- Closes one side of an 18-sided drum round a robot's drives and batteries, and comes off with hand tools for service.
- The drum's flats lie 175.7 from its axis and are 62 wide. Heights below are above the floor.
- It screws to the edges of two plates with M2.5 threads, 26.5 either side of the flat's middle, at heights 32.3 and 136.3.
- It must cover the edge of the lid, whose top is at 146.8, and the lower plate, whose underside is at 29.2.
- Drop sensors look out beneath it: at its inner face their beams reach up to 21.7.
- It keeps out spray from the side and takes knocks from shoes and crates, but carries no other load.
- A rubber strip, 12 wide and 1.5 thick, backs each seam between panels from plate to plate. Only the seams in front of the wheels have none; there, covers round the wheels keep spray off the electronics.
- 320 a year.

With flats to lie on, the panel needs no bend at all. It is a rectangle laser cut from 1.52 mm aluminium 5052, deburred and left bare. At 320 a year that keeps each one to a single cut, and it weighs about 31 g.

It is 61.6 mm wide on a 62 mm flat, so neighbours leave a gap of about 0.4 mm and do not bind on one another. The gap alone would let spray in; the rubber strips and the wheel covers behind it stop that. It is 125 mm high. The top ends flush with the lid and hides its edge. The bottom ends 21.8 mm above the floor: 7 mm below the lower plate, so splash does not reach that joint directly, and just above the sensors' beams. That clearance is less than 0.1 mm, and the screw holes' play would let the panel sink 0.2 mm, into the beams. So push it up against its screws before tightening them: it then clears the beams by over 0.2 mm, and stands 0.2 mm above the lid at most.

Four 2.9 mm holes take the M2.5 screws. They lie symmetrically, 10.5 mm from top and bottom, so the panel fits either way up.

The model, in CadQuery:

```python
"""Skirt panel. x runs along the flat, y up and z outward.
The origin is the middle of the inner face, 84.3 above the floor."""

import cadquery as cq

THIN = 1.52
CLEAR = {2.5: 2.9, 3: 3.4, 4: 4.5, 5: 5.5, 6: 6.6}


def corners(x, y):
    return [(x, y), (-x, y), (-x, -y), (x, -y)]


PANEL_W = 61.6
PANEL_H = 125
PANEL_EDGE = 10.5
PANEL_HOLE_X = 26.5
PANEL_HOLES = corners(PANEL_HOLE_X, PANEL_H / 2 - PANEL_EDGE)


def make_skirt_panel(*openings):
    panel = cq.Workplane("XY").rect(PANEL_W, PANEL_H).extrude(THIN)
    for d, points in ((CLEAR[2.5], PANEL_HOLES), *openings):
        holes = cq.Workplane("XY").pushPoints(points).circle(d / 2).extrude(THIN)
        panel = panel.cut(holes)
    return panel


result = make_skirt_panel()
```
